Inside a robot's head, two 3 mm camera plates lean toward each other at 7.5° from upright. This rail joins them near the top on one side, so that the cameras keep their aim; it also holds the head shells and a radio antenna. At the rail's height the plates' inner faces are 256 mm apart, and each has a 4.5 mm hole 103 mm from the head's centre line for an M4 screw square to the plate. The shells' inner faces lie about 147 mm from that line, leaning in about 7°. Each shell has an M4 screw from outside, 30 mm before or behind the middle. The upright antenna has an M12 stud 14 mm long and a 22 mm body, and its nut and cable need room below. Build quantity is 80 a year, for indoor use.

Four screws arrive from three sides, none of them level, and the outside must follow a leaning shell. A block printed in PA12 powder takes all of them at 80 a year, with M4 heat-set inserts because the head is opened for service.

The rail is 24 mm high and shaped like a C in plan. Its ends, about 25 mm thick, are cut to the plates' 7.5°, so the screws pull them flat. The long side is about 21 mm thick, which leaves 10 mm behind the 11 mm insert holes for the shells.

Between the ends the inside is hollowed from below, leaving a 4 mm web on top. The antenna stands in a 12.5 mm hole in that web, midway between the plates, and its nut and cable use the hollow.

The part in FreeCAD (millimetres):

```python
"""Upper head rail, on the right. x = 0 and y = 0 are the middle of the head, with its front toward -y; z = 0 is the floor."""

import math

import FreeCAD as App
import Part
from FreeCAD import Vector

HEIGHT = 1700
WALL = 3
BOND = 0.1
FRONT_CROWN = 3000  # radius of the front, seen from above
NECK = 1084
HEAD = [(NECK - 24, 203, 64), (1290, 181, 60), (1500, 157, 54), (HEIGHT + 10, 129, 48)]
HEAD_DEPTH, HEAD_DRAFT = 223, 2  # half depth at the neck
HEAD_LEAN = 7.5
TOP_SHEET = 3
CAMERA_PLATE_DEEP = 30
HEAD_RAILS = {"lower": (1202, 137), "upper": (1552, 103)}  # height, x of the screws in their ends
HEAD_SCREW_Y = 30


def sin(degrees):
    return math.sin(math.radians(degrees))


def cos(degrees):
    return math.cos(math.radians(degrees))


def tan(degrees):
    return math.tan(math.radians(degrees))


def bore(point, way, d, deep):
    """A hole that enters at the point, against the way its mouth faces."""
    return Part.makeCylinder(d / 2, deep, point, way * -1)


def insert_hole(point, way):
    """Seat for an M4 x 8 heat-set insert, with room for the screw's tip."""
    return bore(point + way * 0.5, way, 5, 11.5)


def plan(half_width, half_depth, radius, bulge, inset):
    """A level section of the head: crowned front and rear, sides that meet in a ridge."""
    x, crown = half_width - inset - bulge, FRONT_CROWN - inset
    depth, r = half_depth - inset, radius - inset
    y = depth - crown + math.sqrt(crown**2 - x**2)

    # corner arc, tangent to the crown and to the side
    corner, middle = Vector(x, -y, 0), Vector(0, crown - depth, 0)
    along = Vector(bulge, y, 0).normalize()
    inward = Vector(-along.y, along.x, 0)
    h = (middle - corner).dot(inward) - r
    centre = middle - inward * h - along * math.sqrt((crown - r) ** 2 - h**2)
    outward = (centre - middle).normalize()
    a = centre + outward * r
    b = centre - inward * r
    m = centre + (outward - inward).normalize() * r

    edges = []
    for s in (1, -1):
        def at(px, py):
            return Vector(s * px, s * py, 0)

        edges += [
            Part.Arc(at(-a.x, a.y), at(0, -depth), at(a.x, a.y)).toShape(),
            Part.Arc(at(a.x, a.y), at(m.x, m.y), at(b.x, b.y)).toShape(),
            Part.LineSegment(at(b.x, b.y), at(x + bulge, 0)).toShape(),
            Part.LineSegment(at(x + bulge, 0), at(b.x, -b.y)).toShape(),
            Part.Arc(at(b.x, -b.y), at(m.x, -m.y), at(a.x, -a.y)).toShape(),
        ]
    return Part.Wire(edges)


def head_depth(z):
    return HEAD_DEPTH - (z - NECK) * tan(HEAD_LEAN)


def head(inset=0):
    """The head as one solid, open-ended above the rails; its sides have draft from the parting at y = 0."""
    sections = []
    for z, half, radius in HEAD:
        section = plan(half, head_depth(z), radius, head_depth(z) * tan(HEAD_DRAFT), inset / cos(HEAD_LEAN))
        section.translate(Vector(0, 0, z))
        sections.append(section)
    return Part.makeLoft(sections, True, False, False, 8)


def on_skin(form, point, way):
    """The point where a line from inside leaves the head, and the normal of the skin there."""
    line = Part.makeLine(point, point + way * 500)
    spot = max((v.Point for v in line.common(form).Vertexes), key=lambda p: p.dot(way))
    face = min(form.Faces, key=lambda f: f.distToShape(Part.Vertex(spot))[0])
    return spot, face.normalAt(*face.Surface.parameter(spot))


def plate_y(z, deep):
    """Where a plane that lies this deep behind the leaning front is at height z."""
    return -head_depth(z) + deep / cos(HEAD_LEAN)


z, x = HEAD_RAILS["upper"]

# front half, with its end square to the camera plate's screws
end = CAMERA_PLATE_DEEP + TOP_SHEET
profile = Part.makePolygon([
    Vector(x - 13, plate_y(z - 12, end), z - 12),
    Vector(x - 13, 0, z - 12),
    Vector(x - 13, 0, z + 12),
    Vector(x - 13, plate_y(z + 12, end), z + 12),
    Vector(x - 13, plate_y(z - 12, end), z - 12),
])
part = Part.Face(profile).extrude(Vector(250 - (x - 13), 0, 0))
part = part.common(head(WALL + BOND))

inner_y = CAMERA_PLATE_DEEP + 28 - head_depth(z)
part = part.cut(Part.makeBox(35, -inner_y, 20, Vector(x - 13, inner_y, z - 12)))

# in the end of the rail, square to the camera plate
front = Vector(0, -cos(HEAD_LEAN), sin(HEAD_LEAN))
screw = Vector(x, plate_y(z, CAMERA_PLATE_DEEP), z) - front * TOP_SHEET
part = part.cut(insert_hole(screw, front))

# in the side of the rail, square to the skin
skin, normal = on_skin(head(), Vector(0, -HEAD_SCREW_Y, z), Vector(1, 0, 0))
part = part.cut(insert_hole(skin - normal * (WALL + BOND + 0.05), normal))

part = part.fuse(part.mirror(Vector(0, 0, 0), Vector(0, 1, 0))).removeSplitter()

# antenna seat
part = part.cut(bore(Vector(x + 2, 0, z + 12), Vector(0, 0, 1), 12.5, 4))

result = part
Part.show(result)
```
